Inside a robot's forearm joint, a plastic liner of 34 mm outside diameter has to be held on the axis of a fixed aluminium tube of 46 mm bore. Four motor and encoder leads, each 5 mm thick, run along the outside of the liner and must lie still in the tube, side by side at its lowest point, because just beyond it they are wound ±180° at up to 300°/s. The same part is used near both ends of the tube, 800 a year in all. It stays dry, and has to go in without tools or fasteners, since there is no access to the middle of the tube.

The space between liner and tube is a ring 6 mm wide, and both liner and leads must be gripped in it. A soft C-shaped piece does this by its own squeeze. It is 6.9 mm wide, 0.45 mm oversize on each face, so it is compressed by 13% and stays put without screws or glue.

The opening of the C takes the leads. On the middle radius of 20 mm, a gap of 57° is 19.9 mm long, against 20 mm for four leads side by side. But the ring leaves them 1 mm of play, and where they rest on the tube, at a radius of 20.5 mm, the gap is 20.4 mm long. The pinch comes from the squeeze: rubber keeps its volume, so each end of the C bulges into the gap by roughly 0.5 mm. That leaves about 19.4 mm, so they are lightly pinched and can't creep.

At 10 mm long the piece stands square in the tube and has enough surface to hold. NBR is soft enough for the cables' jackets. The profile is the same all through, so it is cut from 10 mm sheet and needs no mould.

CAD program (CadQuery, mm):

```python
"""Liner saddle."""

import math
import cadquery as cq


def polar(r, angle):
    return r * math.cos(math.radians(angle)), r * math.sin(math.radians(angle))


GUIDE_BORE = 46
LINER_D = 34
SADDLE_T = 10
SADDLE_GRIP = 0.45
SADDLE_GAP = 57

inner, outer = LINER_D / 2 - SADDLE_GRIP, GUIDE_BORE / 2 + SADDLE_GRIP
gap = (
    cq.Workplane("XY")
    .polyline([(0, 0), polar(2 * outer, -SADDLE_GAP / 2), polar(2 * outer, SADDLE_GAP / 2)])
    .close()
    .extrude(SADDLE_T)
)

result = cq.Workplane("XY").circle(outer).circle(inner).extrude(SADDLE_T).cut(gap)
```
